A belt drives the shoulder reducer of a small robot. This part takes the belt and turns the reducer's wave generator. Heights are in mm from the face that the reducer is bolted to, outward positive.
- Inner bearing 688 (8 x 16 x 5): −12.5 to −7.5.
- Wave generator: bore 9 with a flat 4.1 from the axis, −7.5 to 2.
- Outer bearing 6800 (10 x 19 x 5): 2 to 7.
- A fixed cover round that bearing reaches 8.
- Belt: HTD 3M, 6 wide, running from 10 to 16. The ratio to the 20-tooth motor pulley is 1.6. The motor pulley has a rim on each side.
- 0.8 N m at peak, 3,100 rpm.
- Bearings and generator must be clamped together from the inner end. Beyond the inner bearing, 6 mm is free for a screw's head and washer.
- For 50 robots a year.

A separate pulley on a shaft would need its own fastening and could run out. Made in one piece, 32 teeth and three seats share an axis. It is turned from C45, the tooth grooves are milled, and the seats are ground in line.

The seats step up outward, 8, 9 and 10 mm, so everything goes on from the inner end. An M4 screw there clamps bearing, generator and bearing against a collar at height 7. The shaft ends 0.2 mm short of the inner bearing's face, so the screw grips the rings and not the shaft. That takes a washer, as the 7 mm head would enter the bearing's 8 mm bore. A standard M4 washer, 9 x 0.8, catches at most 0.5 mm of the ring, less its chamfer, and can dish onto the shaft. So the washer is turned from C45, 10 mm across and 1.5 mm thick, with a 4.3 mm hole. It catches 1 mm of the ring, less the chamfer; with the 4 mm head it takes 5.5 of the 6 mm there. A 0.4 mm flat turns the generator.

The teeth are 7 mm wide for the 6 mm belt. One 32.8 mm rim stands on the inner side, 0.5 mm clear of the cover. The outer side stays open, so the belt slips on, since the motor pulley already guides it both ways.

The model, in build123d:

```python
"""J2 input pulley. The cheek's face, z = 0, is the one that the reducer is bolted to."""

import math
from types import SimpleNamespace as Sizes
from build123d import *

BEARINGS = {684: (4, 9, 4), 688: (8, 16, 5), 6700: (10, 15, 4), 6704: (20, 27, 4), 6705: (25, 32, 4), 6800: (10, 19, 5)}  # bore, outside, width
SIZE_17 = Sizes(name="Size 17", kind="size 17 flat, hollow", torque=(16, 37), flange=79, pcd=71, n=6, start=90, m=4, pilot=63, spigot=57, out=46, out_pcd=34, out_m=4, tap=8, pin=(4, 10),
                nose=4, hub=9.5, seat=17, back=25, bore=22, way=18, tight=0.04, inboard=0, grams=(400, 120, 70))
CUP_17 = Sizes(**vars(SIZE_17) | dict(name="Size 17 cup", kind="size 17 cup, high torque", torque=(31, 70), spigot=50, nose=13.5, hub=19, seat=26.5, back=32.5, bore=9, way=0, inboard=688, grams=(370, 190, 60)))
J2 = Sizes(name="J2", gear=CUP_17, watts=80, gap=43, face=56, barrel=42, room=32, wall=22.5, bearing=(40, 52, 7), code=6808, flange=72, pcd=63, m=4, hollow=30, master=-44, fork=(180, 54), outboard=6800, end=(4, 10),
           teeth=32, belt=237, motor=(0, 79.3), d=36, lengths=(62, 20, 14), slots=[(-26, 0), (26, 0)], plate=(64, 35), grams=(290, 60, 110, 30))
INPUT = Sizes(cover=8, race=(2, 7), flat=0.4)  # from the cheek's face: top of the input cover, and its bearing; depth of the shaft's flat
BELT_PITCH = 3
GROOVE = Sizes(deep=1.28, root=0.91, flank=7, tip=0.3)  # HTD 3M pulley groove: depth, root radius, degrees of flare a side, tip radius
TEETH_Z = (9.5, 16.5)
X, Y, Z, CUT = Vector(1, 0, 0), Vector(0, 1, 0), Vector(0, 0, 1), Mode.SUBTRACT
PITCH = {2: 0.4, 2.5: 0.45, 3: 0.5, 4: 0.7, 5: 0.8, 6: 1, 8: 1.25, 10: 1.5, 12: 1.75, 16: 2}
POINT, REAM_ROOM = math.tan(math.radians(20)), 0.8  # 140 degree drill point, and the drilled depth under a reamer


def tidy(path):
    return [p for p, q in zip(path, path[1:] + path[:1]) if math.dist(p[:2], q[:2]) > 1e-5]


def rounded(corners):
    """A closed path through corners (u, v) or (u, v, radius). A path lists (u, v, r): r is the arc to the next point, + anticlockwise, 0 a line."""
    path = []
    for before, (u, v, *r), after in zip(corners[-1:] + corners[:-1], corners, corners[1:] + corners[:1]):
        if not r or not r[0]:
            path.append((u, v, 0))
            continue
        a, b = ((Vector(*p[:2]) - Vector(u, v)).normalized() for p in (before, after))
        reach = r[0] / math.tan(math.acos(a.dot(b)) / 2)
        path += [(u + a.X * reach, v + a.Y * reach, math.copysign(r[0], b.cross(a).Z)), (u + b.X * reach, v + b.Y * reach, 0)]
    return tidy(path)


def oblong(u0, u1, v0, v1, r=0):
    return rounded([(u0, v0, r), (u1, v0, r), (u1, v1, r), (u0, v1, r)])


def circle(d, at=(0, 0)):
    return [(at[0] + d / 2, at[1], d / 2), (at[0] - d / 2, at[1], d / 2)]


def face(path):
    if len(path) == 2:
        return Face(Wire.make_circle(path[0][2], Plane(((path[0][0] + path[1][0]) / 2, path[0][1], 0))))
    edges = []
    for (u, v, r), after in zip(path, path[1:] + path[:1]):
        a, b = Vector(u, v), Vector(*after[:2])
        sag = math.copysign(abs(r) - math.sqrt(max(r * r - (b - a).length ** 2 / 4, 0)), r)
        edges.append(Edge.make_three_point_arc(a, (a + b) / 2 + (b - a).normalized().cross(Z) * sag, b) if r else Edge.make_line(a, b))
    return Face(Wire(edges))


def level(axis, h):
    """The sketch plane square to an axis: (y, z) on X, (x, z) on Y, (x, y) on Z."""
    return {"X": Plane.YZ.offset(h), "Y": Plane.XZ.offset(-h), "Z": Plane.XY.offset(h)}[axis]


def spot(axis, h, point):
    return level(axis, h).from_local_coords(tuple(point[:2]))


def prism(path, a, b, axis="Z", mode=Mode.ADD):
    extrude(level(axis, min(a, b)) * face(path), amount=abs(b - a), dir={"X": X, "Y": Y, "Z": Z}[axis], mode=mode)


def block(x0, x1, y0, y1, z0, z1, mode=Mode.ADD):
    prism(oblong(x0, x1, y0, y1), z0, z1, "Z", mode)


def broken(corners):
    """A turned section (r, z); a third number is a chamfer."""
    out = []
    for before, (r, z, *c), after in zip(corners[-1:] + corners[:-1], corners, corners[1:] + corners[:1]):
        ways = [(Vector(*p[:2]) - Vector(r, z)).normalized() * c[0] for p in (before, after)] if c else [Vector()]
        out += [(r + w.X, z + w.Y) for w in ways]
    return out


def turned(section, axis="Z", at=(0, 0), mode=Mode.ADD):
    origin, way = spot(axis, 0, at), {"X": X, "Y": Y, "Z": Z}[axis]
    across = level(axis, 0).x_dir
    revolve(Face(Wire.make_polygon([origin + across * r + way * h for r, h in broken(section)])), Axis(origin, way), mode=mode)


def hole(at, way, d, depth, through=True, tap=0, thread=0, sink=0, flat=False, ream=False, pitch=0):
    """A hole from the point at, along way."""
    return Sizes(at=Vector(at), way=Vector(way), d=d, depth=depth, through=through, tap=tap, thread=thread, sink=sink, flat=flat, ream=ream, pitch=pitch or PITCH.get(tap))


def plain(axis, h, points, sign, d, depth, **more):
    return [hole(spot(axis, h, p), {"X": X, "Y": Y, "Z": Z}[axis] * sign, d, depth, **more) for p in points]


def tapped(axis, h, points, sign, m, thread, through=False, pitch=0):
    pitch = pitch or PITCH[m]
    return plain(axis, h, points, sign, round(m - pitch, 2), thread + (0 if through else 3 * pitch), through=through, tap=m, thread=thread, pitch=pitch)


def pilot_drill(d):
    return math.floor(d * 10 - 2) / 10


def drill(holes):
    tools = []
    for h in holes:
        r, wide, over = h.d / 2, (h.tap or h.d) / 2, 0.3 if h.through else 0
        section = [(0, -0.3), (h.sink / 2, -0.3), (h.sink / 2, 0), (wide, h.sink / 2 - wide)] if h.sink else [(0, -0.3), (wide, -0.3)]
        if h.ream and not h.through:
            r = pilot_drill(h.d) / 2
            section += [(wide, h.depth), (r, h.depth), (r, h.depth + REAM_ROOM)]
        else:
            section += [(wide, h.depth + over)] if h.through or not h.tap else [(wide, h.thread), (r, h.thread), (r, h.depth)]
        section += [(0, section[-1][1] + (0 if h.through or h.flat else r * POINT))]
        tools.append(Plane(h.at, z_dir=h.way).location * Solid.revolve(Face(Wire.make_polygon([(u, 0, w) for u, w in section])), 360, Axis.Z))
    add(tools, mode=CUT)


SHAFT_GRIP = 0.004


def tip_radius(teeth):
    return teeth * BELT_PITCH / math.tau - 0.38


def groove_path(teeth):
    """The groove on +x, anticlockwise: tip radius, flank, root, flank, tip radius, and the land to the next groove."""
    g, tip, flare = GROOVE, tip_radius(teeth), math.radians(GROOVE.flank)
    along, across = Vector(math.cos(flare), math.sin(flare)), Vector(-math.sin(flare), math.cos(flare))
    foot = Vector(tip - g.deep + g.root, 0) + across * g.root
    off = foot.dot(across) + g.tip
    centre = across * off + along * math.sqrt((tip - g.tip) ** 2 - off ** 2)
    side = [foot, centre - across * g.tip, centre.normalized() * tip]
    points = [(p.X, -p.Y) for p in side[::-1]] + [(tip - g.deep, 0)] + [(p.X, p.Y) for p in side]
    return [(*p, r) for p, r in zip(points, (g.tip, 0, -g.root, -g.root, 0, g.tip, tip))]


def grooves(teeth):
    outline = [(*turn(p, (0, 0), 360 * k / teeth), p[2]) for k in range(teeth) for p in groove_path(teeth)]
    waste = Face(face(circle(2 * tip_radius(teeth) + 1)).outer_wire(), [face(outline).outer_wire()])
    extrude(Pos(0, 0, TEETH_Z[0]) * waste, amount=TEETH_Z[1] - TEETH_Z[0], dir=Z, mode=CUT)


def input_shaft(g):
    """From the cheek's face: both faces of the inboard bearing, the shaft's step and its end, which stay 0.2 short of them, and the flat."""
    inner = g.hub - g.seat
    race = inner - BEARINGS[g.inboard][2]
    return Sizes(race=race, inner=inner, step=inner + 0.2, end=race + 0.2, flat=g.bore / 2 - INPUT.flat)


def input_seats(j):
    """Diameter and both ends of the seats of the inboard bearing, the wave generator and the outboard bearing."""
    g, s, step = j.gear, input_shaft(j.gear), INPUT.race[0] + 0.2
    return [(BEARINGS[g.inboard][0] + SHAFT_GRIP / 2, s.end, s.step), (g.bore - 0.02, s.step, step), (BEARINGS[j.outboard][0] + SHAFT_GRIP, step, INPUT.race[1])]


def input_pulley_section(j, stock=0):
    """stock: left on the three seats for grinding."""
    r, (low, high), s = tip_radius(j.teeth), TEETH_Z, input_shaft(j.gear)
    small, middle, large = (d / 2 + stock for d, _, _ in input_seats(j))
    (_, a, b), collar = input_seats(j)[-1], BEARINGS[j.outboard][0] / 2 + 1.2
    return [(0, s.end), (small, s.end, 0.2), (small, s.step), (middle, s.step, 0.2), (middle, a), (large, a, 0.2), (large, b), (collar, b), (collar, low - 1),
            (r + 1.5, low - 1), (r + 1.5, low), (r, low), (r, high), (0, high)]


def input_pulley_holes(j):
    return tapped("Z", input_shaft(j.gear).end, [(0, 0)], 1, j.end[0], j.end[1] + 0.5)


def turn(point, at, angle=0):
    c, s = math.cos(math.radians(angle)), math.sin(math.radians(angle))
    return (at[0] + c * point[0] - s * point[1], at[1] + s * point[0] + c * point[1])


j = J2

s = input_shaft(j.gear)
with BuildPart() as p:
    turned(input_pulley_section(j))
    grooves(j.teeth)
    block(s.flat, j.gear.bore, -j.gear.bore, j.gear.bore, s.step, INPUT.race[0] - 0.5, CUT)
    drill(input_pulley_holes(j))  # for the M4 end screw, on a turned steel washer 10 x 1.5 that reaches the inner bearing's ring

result = p.part
```
